Job: seal the flat sides of two meshing pump gears and follow them as they wear. One sits at each end of the gears, turned over, so 6,000 a year.

Take the datum midway between the shafts on the gears' side; x points to the inlet.

- The pocket is iron: two 53 mm bores at y ±22.5, with R0.4 in its bottom corner. From gear to wall there is 6.15 mm.
- Gears: tips 52.92, roots 35, journals 24.96 with R2 fillets at the gear's side.
- A rubber seal with its backup strip, 3.3 high and 4.6 wide when free, bounds the pressure behind the plate. It wants about a fifth of squeeze.
- A drain hole, 8 mm across, opens in the wall behind at (4, 0) and must reach the inlet side.

Outlet oil at 175 bar, 210 at peaks, stands on the −x side. The gears turn at up to 2,400 rpm, their outer rims moving from inlet to outlet. Oil runs from −20 to 90 °C.

Steel gears rub on this face, so I use phosphor bronze: a cast blank, milled and ground flat. It is 6 mm thick and symmetric about the x axis, so the same piece fits both ends. The lobes are 52.8 mm. Up to 90 °C bronze grows about 0.04 mm more than iron over the plate's length, so it still floats.

Outlet oil must press slightly harder behind than in front. A 3-shaped groove round the shaft holes bounds it at the back. It is 4.4 mm wide and 2.5 deep, which with 0.11 mm behind the plate squeezes the seal by 21%.

On the gear side a 1.5 mm chamfer along the rims takes outlet pressure to 30° from the inlet side. Two pockets 1.5 mm deep vent the meshing teeth, with a 10 mm land between them.

The 26 mm holes have 1.5 mm chamfers, which clear the R2 fillets. An 8 mm channel at the back leads from the drain to the inlet.

The part in FreeCAD (millimetres):

```python
"""Thrust plate. The gears run on z = 0. Outlet oil behind the 3-shaped groove presses the plate onto them."""

import math
import FreeCAD as App
import Part
from FreeCAD import Vector

CENTRES = 45
POCKET_D = 53
AXIS_Y = CENTRES / 2
AXES = [Vector(0, AXIS_Y, 0), Vector(0, -AXIS_Y, 0)]  # drive, idler
PLATE_T, PLATE_BORE, PLATE_CHAMFER = 6, 26, 1.5
PLATE_D, PLATE_EDGE = POCKET_D - 0.2, 0.4  # it still floats at 90 C, and clears the pocket's corner of R 0.4
FEED_ANGLE, FEED_R = 30, 2  # a chamfer on the rim leads outlet oil to the tooth gaps as far as this angle
FEED_PATH = PLATE_D / 2 - PLATE_CHAMFER + FEED_R
NOTCH_X, NOTCH_R = 17.5, 5  # oil ways round the plate's waist
RELIEF_LAND, RELIEF_W, RELIEF_R, RELIEF_DEPTH = 10, 11, 3.5, 1.5  # vents of the mesh
RETURN_X, RETURN_W = 1, 8  # leads from the drain to the inlet, clear of the journals' holes
GROOVE_R, GROOVE_W, GROOVE_DEPTH = 17.5, 4.4, 2.5
LEG_ANGLE, LEG_R, BRIDGE_R = 15, 4, 8  # course of the 3-shaped groove

ORIGIN = Vector(0, 0, 0)
X, Y, Z = Vector(1, 0, 0), Vector(0, 1, 0), Vector(0, 0, 1)


def polar(r, angle, centre=ORIGIN):
    a = math.radians(angle)
    return centre + Vector(r * math.cos(a), r * math.sin(a), 0)


def three(shift, reach):
    """The course of the 3-shaped groove, shifted toward the pressure side; its legs end at the radius reach."""
    centre = AXES[0]
    bridge_x = -math.sqrt((GROOVE_R + BRIDGE_R) ** 2 - AXIS_Y ** 2)
    swing = math.degrees(math.asin(LEG_R / (GROOVE_R + LEG_R)))
    knee = polar(GROOVE_R + LEG_R, LEG_ANGLE + swing, centre)
    last = 180 + math.degrees(math.atan2(AXIS_Y, -bridge_x))
    half = [
        polar(shift, LEG_ANGLE + 90, polar(reach, LEG_ANGLE, centre)),
        polar(LEG_R - shift, LEG_ANGLE - 90, knee),
        polar(LEG_R - shift, LEG_ANGLE + 225 + swing / 2, knee),  # midpoint of the knee's arc
        polar(GROOVE_R + shift, LEG_ANGLE + swing, centre),
        polar(GROOVE_R + shift, (LEG_ANGLE + swing + last) / 2, centre),  # midpoint of the arc round the bore
        polar(GROOVE_R + shift, last, centre),
    ]
    bridge = Vector(bridge_x + BRIDGE_R - shift, 0, 0)
    return half + [bridge] + [Vector(p.x, -p.y, 0) for p in reversed(half)]


def band(low, high, reach):
    """The strip between two shifts of that course."""
    there, back = three(low, reach), three(high, reach)[::-1]
    edges = []
    for side, following in ((there, back), (back, there)):
        edges.append(Part.makeLine(side[0], side[1]))
        for i in range(1, len(side) - 2, 2):  # straight legs, then arcs tangent to each other
            edges.append(Part.Arc(side[i], side[i + 1], side[i + 2]).toShape())
        edges.append(Part.makeLine(side[-2], side[-1]))
        edges.append(Part.makeLine(side[-1], following[0]))
    return Part.Face(Part.Wire(edges))


def feed():
    """The chamfer round the drive gear's lobe, from its cone-shaped end to the outlet's oil way."""
    arc = 180 + math.degrees(math.asin(AXIS_Y / FEED_PATH)) - FEED_ANGLE
    centre = AXES[0]
    start = polar(FEED_PATH, FEED_ANGLE, centre)
    inner = polar(FEED_PATH - FEED_R, FEED_ANGLE, centre)
    outer = polar(FEED_PATH + FEED_R, FEED_ANGLE, centre)
    profile = Part.makePolygon([inner, outer, start + Vector(0, 0, FEED_R), inner])
    rim = Part.Face(profile).revolve(centre, Z, arc)
    return rim.fuse(Part.makeCone(FEED_R, 0, FEED_R, start))


# cones form the chamfer along the top edge: the lobes narrow, the notches widen
edge_z = PLATE_T - PLATE_EDGE
lobe = Part.makeCylinder(PLATE_D / 2, edge_z, AXES[0]).fuse(
    Part.makeCone(PLATE_D / 2, PLATE_D / 2 - PLATE_EDGE, PLATE_EDGE, AXES[0] + Vector(0, 0, edge_z))
)
lobe = lobe.rotated(AXES[0], Z, -90)  # turns the seam to the waist, where the other lobe swallows it
notch = Part.makeCylinder(NOTCH_R, edge_z, Vector(NOTCH_X, 0, 0)).fuse(
    Part.makeCone(NOTCH_R, NOTCH_R + PLATE_EDGE, PLATE_EDGE, Vector(NOTCH_X, 0, edge_z))
)
plate = lobe.fuse(lobe.rotated(ORIGIN, Z, 180)).removeSplitter()
plate = plate.cut(notch).cut(notch.mirror(ORIGIN, X))

for axis in AXES:
    plate = plate.cut(Part.makeCylinder(PLATE_BORE / 2, PLATE_T, axis))
    plate = plate.cut(Part.makeCone(PLATE_BORE / 2 + PLATE_CHAMFER, PLATE_BORE / 2, PLATE_CHAMFER, axis))

drive_feed = feed()
plate = plate.cut(drive_feed).cut(drive_feed.mirror(ORIGIN, Y))

relief = Part.makeBox(NOTCH_X + NOTCH_R, RELIEF_W, RELIEF_DEPTH, Vector(RELIEF_LAND / 2, -RELIEF_W / 2, 0))
relief = relief.makeFillet(RELIEF_R, [e for e in relief.Edges if e.BoundBox.ZLength > RELIEF_DEPTH / 2])
plate = plate.cut(relief).cut(relief.mirror(ORIGIN, X))

floor = PLATE_T - GROOVE_DEPTH
groove = band(-GROOVE_W / 2, GROOVE_W / 2, POCKET_D / 2 + 1).extrude(Vector(0, 0, GROOVE_DEPTH))
groove = groove.translated(Vector(0, 0, floor))
return_end = RETURN_X + RETURN_W / 2
oil_return = Part.makeCylinder(RETURN_W / 2, GROOVE_DEPTH, Vector(return_end, 0, floor)).fuse(
    Part.makeBox(NOTCH_X, RETURN_W, GROOVE_DEPTH, Vector(return_end, -RETURN_W / 2, floor))
)

result = plate.cut(groove).cut(oil_return).removeSplitter()
Part.show(result)
```
